- Closes the bag opening in a robot's white dome, flush with its curved 3 mm skin.
- Datum: the outer surface at the opening's rear edge, at hinge height.
- Opening: 262 forward, 111 up, 55 down; corners 4 mm, the upper front one 20 mm.
- Hinge pin: 3 mm, parallel to the rear edge, 32 behind it and 12 under the datum. A fixed knuckle 31.4 wide holds its middle; a 14.6 mm gap is free above and below it.
- A sprung 5 mm ball in the knuckle, 18 from the pin, should hold the door open.
- Cam lock: 16 mm barrel with flats 13.5 apart, 236 forward and 12 down. The keeper's inner face is 21.2 under the datum, 16 below the lock's seat.
- It opens 77 degrees; people may push it 20 N too far.
- 100 a year; cleaned with damp cloths.

A flush door on a curved body can't have its pin at the edge, or the edge would dig into the dome. Two swan necks reach round the edge to the pin inside and swing the door outward. The panel copies the dome's curve, 3 mm thick, with about 1 mm of gap round it. As the door swings, though, a square inner rear edge would pass the dome's edge only 0.3 mm away, which the pin's play of 0.15 mm, the printing tolerance and the paint can use up. So the inner half of the panel's thickness is cut back by 1.5 mm along that edge; this leaves 0.7 mm. The cut is a step, because it can follow the curved skin at an even depth. Curve, necks and lock seat come in one piece by printing PA12 powder; it is then painted white.

Each neck is 14 mm wide and 7 mm thick. A 20 N push at the far edge acts about 278 mm from the necks' farthest bend: 20 × 278 / 2 = 2,780 N mm a neck, about 24 MPa. Two ribs, 3 mm wide and 5 mm high, lead on from the necks and stiffen the long panel.

The ball rides on a web of one neck and drops behind it when the door is open. The lock sits in a 4 mm pad, with flats in its hole so that the barrel can't turn.

CAD program (FreeCAD, mm):

```python
"""Dust door. A cam lock shuts it. Two ribs lead on from its necks.

It is drawn where it sits in the robot: x runs to the rear, y to the robot's right and z up, from the floor under the drive axle.
The brief's datum is the origin of DUST_DOOR, whose x runs up the leaning wall, y to the rear and z outward.
"""

import math
import FreeCAD as App
import Part
from FreeCAD import Vector

SIDES = (-1, 1)  # left, right
WALL = 3  # of all white covers
SEAM = 1  # gap between two covers
SEAM_Z = 318  # between the lower covers and the dome
SKIN = [(-40, -275, 339, 221, 3.6, 3.9), (200, -272, 336, 218, 3.6, 3.9), (260, -269, 334, 214, 3.6, 3.9), (SEAM_Z, -262, 331, 208, 3.6, 3.8),
        (400, -245, 324, 197, 3.4, 3.7), (480, -223, 311, 182, 3.2, 3.5), (550, -196, 297, 162, 2.9, 3.1), (610, -156, 279, 138, 2.7, 2.7),
        (645, -119, 264, 116, 2.6, 2.5), (662, -94, 249, 95, 2.5, 2.3), (672, -72, 215, 72, 2.4, 2.2), (680, -42, 152, 44, 2.2, 2.1), (684, 0, 70, 15, 2, 2)]
DOME_LEVELS = (290, 684)
CORNER = 4
LEAN = math.radians(12)
DUST_DOOR = App.Placement(Vector(146, 190, 432), App.Rotation(Vector(0, -math.sin(LEAN), math.cos(LEAN)), Vector(1, 0, 0), Vector(0, math.cos(LEAN), math.sin(LEAN))))
DUST_DOOR_U = (-55, 111)
DUST_DOOR_L = 262
DUST_DOOR_SWING = 77
LOCK_AT, LOCK_PAD = (-12, -236, -5.2), (28, 23, 4)  # its pad's boss, spot face and thickness
LOCK_BARREL = (16, 13.5, 16)
HINGE_AT, HINGE_PIN, HINGE_ARM_U, HINGE_ARM_W = (32, -12), (3, 60), 23, 14
FRAME_T = 5
NECK_R, NECK_T, NECK_FROM, NECK_TO = 48, 7, 160, 249
DETENT_R = 18
DETENT_LAG = 7
EDGE_STEP = 1.5  # width of the step inside the hinged edge, and the thickness left there

Z = Vector(0, 0, 1)


def polar(r, degrees):
    return r * math.cos(math.radians(degrees)), r * math.sin(math.radians(degrees))


def prism(points, height):
    """A polygon in XY drawn up from z = 0."""
    corners = [Vector(x, y, 0) for x, y in points]
    return Part.Face(Part.makePolygon(corners + corners[:1])).extrude(Z * height)


def block(u, v, w):
    """A box between two values on each axis of the door's plane."""
    box = Part.makeBox(u[1] - u[0], v[1] - v[0], w[1] - w[0], Vector(u[0], v[0], w[0]))
    return box.transformed(DUST_DOOR.toMatrix())


def skin_rows(levels, count):
    """Rows of the skin at even steps between two levels, on curves that never overshoot the given rows."""
    steps = [math.hypot(b[0] - a[0], sum(abs(b[i] - a[i]) for i in (1, 2, 3)) / 3) for a, b in zip(SKIN, SKIN[1:])]
    rates = [[(v - u) / h for u, v in zip(a, b)] for a, b, h in zip(SKIN, SKIN[1:], steps)]
    slopes = [rates[0], *([2 * p * q / (p + q) if p * q > 0 else 0 for p, q in zip(a, b)] for a, b in zip(rates, rates[1:])), rates[-1]]
    first, last = (sum(h * min(max((z - a[0]) / (b[0] - a[0]), 0), 1) for a, b, h in zip(SKIN, SKIN[1:], steps)) for z in levels)
    rows = []
    for i in range(count):
        s, k = first + i * (last - first) / (count - 1), 0
        while k < len(steps) - 1 and s > steps[k]:
            s, k = s - steps[k], k + 1
        t, h = s / steps[k], steps[k]
        rows.append([(1 + 2 * t) * (1 - t) ** 2 * a + t * (1 - t) ** 2 * h * p + t * t * (3 - 2 * t) * b + t * t * (t - 1) * h * q
                     for a, b, p, q in zip(SKIN[k], SKIN[k + 1], slopes[k], slopes[k + 1])])
    return rows


def skin_ring(z, nose, tail, half, ahead, behind, count=28):
    points = []
    for i in range(count):
        c, s = polar(1, 360 * i / count)
        n = behind if c > 0 else ahead
        r = (abs(c) ** n + abs(s) ** n) ** (-1 / n)
        points.append(Vector((nose + tail) / 2 + r * c * (tail - nose) / 2, r * s * half, z))
    return points


def skin(depth=0):
    """The dome's body, or what lies a given depth under its surface."""
    rings = [skin_ring(*row) for row in skin_rows(DOME_LEVELS, 22)]
    sections = []
    for k, ring in enumerate(rings):
        above, below = rings[min(k + 1, len(rings) - 1)], rings[max(k - 1, 0)]
        points = []
        for i, p in enumerate(ring):
            normal = (ring[(i + 1) % len(ring)] - ring[i - 1]).cross(above[i] - below[i])
            normal.normalize()
            points.append(p - normal * depth)
        if k in (0, len(rings) - 1):
            level = sum(p.z for p in points) / len(points)
            points = [Vector(p.x, p.y, level) for p in points]
        curve = Part.BSplineCurve()
        curve.interpolate(Points=points, PeriodicFlag=True, Parameters=[float(i) for i in range(len(points) + 1)])
        sections.append(Part.Wire([curve.toShape()]))
    return Part.makeLoft(sections, True, False, False, 8)


def door_panel():
    """The door's outline, a seam inside its opening, drawn through the wall."""
    low, high = DUST_DOOR_U[0] + SEAM, DUST_DOOR_U[1] - SEAM
    front, hinged = -DUST_DOOR_L + SEAM - 0.3, -SEAM - 0.3
    panel = Part.makeBox(high - low, hinged - front, 90, Vector(low, front, -70))
    for u, v, radius in ((low, hinged, CORNER), (high, hinged, CORNER), (high, front, 20), (low, front, CORNER)):
        middle = Vector(u, v, -25)
        panel = panel.makeFillet(radius - SEAM, [e for e in panel.Edges if e.CenterOfMass.distanceToPoint(middle) < 0.1])
    return panel.transformed(DUST_DOOR.toMatrix())


def swan_neck(swing):
    """A neck with x toward the hinged edge, y outward and its width along z."""
    width = HINGE_ARM_W
    neck = Part.makeCylinder(NECK_R, width).cut(Part.makeCylinder(NECK_R - NECK_T, width))
    neck = neck.common(prism([(0, 0)] + [polar(2 * NECK_R, a) for a in (NECK_FROM, 200, NECK_TO)], width))
    bar = Part.makeBox(NECK_R - 0.5, NECK_T, width, Vector(0, -NECK_T / 2, 0)).rotated(Vector(), Z, NECK_TO)
    detent = prism([(0, 0)] + [polar(DETENT_R + 4, NECK_TO + k * (swing - DETENT_LAG) / 4) for k in range(5)], width)
    eye = Part.makeCylinder(4, width).rotated(Vector(), Z, NECK_TO)
    neck = neck.multiFuse([bar, detent, eye]).removeSplitter()
    neck = neck.cut(Part.makeCylinder(HINGE_PIN[0] / 2 + 0.15, width))
    return neck.translated(Vector(HINGE_AT[0], HINGE_AT[1], 0))


# The plane across the hinge, with x toward the hinged edge and y outward
ALONG_HINGE = DUST_DOOR * App.Placement(Vector(), App.Rotation(Vector(0, 1, 0), Vector(0, 0, 1), Vector(1, 0, 0)))
LOCK = DUST_DOOR * App.Placement(Vector(*LOCK_AT), App.Rotation(Z, -90))  # its cam points along x


def lock_section(height, play=0):
    d, flats, _ = LOCK_BARREL
    barrel = Part.makeCylinder(d / 2 + play, height).rotated(Vector(), Z, 90)
    width = flats + 2 * play
    return barrel.common(Part.makeBox(2 * d, width, height, Vector(-d, -width / 2, 0)))


under_skin = skin(1)

# A flush door on two swan necks
part = skin().common(door_panel()).cut(skin(WALL))
neck = swan_neck(DUST_DOOR_SWING)
additions = []
for side in SIDES:
    arm = neck.translated(Vector(0, 0, side * HINGE_ARM_U - HINGE_ARM_W / 2))
    additions.append(arm.transformed(ALONG_HINGE.toMatrix()).common(under_skin))

boss, spot, thick = LOCK_PAD
rib_skin = skin(WALL + FRAME_T)
for u in (-HINGE_ARM_U, HINGE_ARM_U):
    rib = block((u - 1.5, u + 1.5), (LOCK_AT[1] + boss, -10), (-40, 10))
    additions.append(under_skin.common(rib).cut(rib_skin))

pad = Part.makeCylinder(boss / 2, thick + 10, Vector(0, 0, -thick))
additions.append(pad.transformed(LOCK.toMatrix()).common(under_skin))
for addition in additions:
    part = part.fuse(addition)

part = part.cut(Part.makeCylinder(spot / 2, 10).transformed(LOCK.toMatrix()))
part = part.cut(lock_section(thick, 0.1).translated(Vector(0, 0, -thick)).transformed(LOCK.toMatrix()))

root = -SEAM - 0.3 - EDGE_STEP  # the panel's hinged edge lies at -SEAM - 0.3
edge = block(DUST_DOOR_U, (root, 0), (-20, 10))
part = part.cut(edge.common(skin(EDGE_STEP)))  # clears the dome's edge as the door swings

result = part
Part.show(result)
```
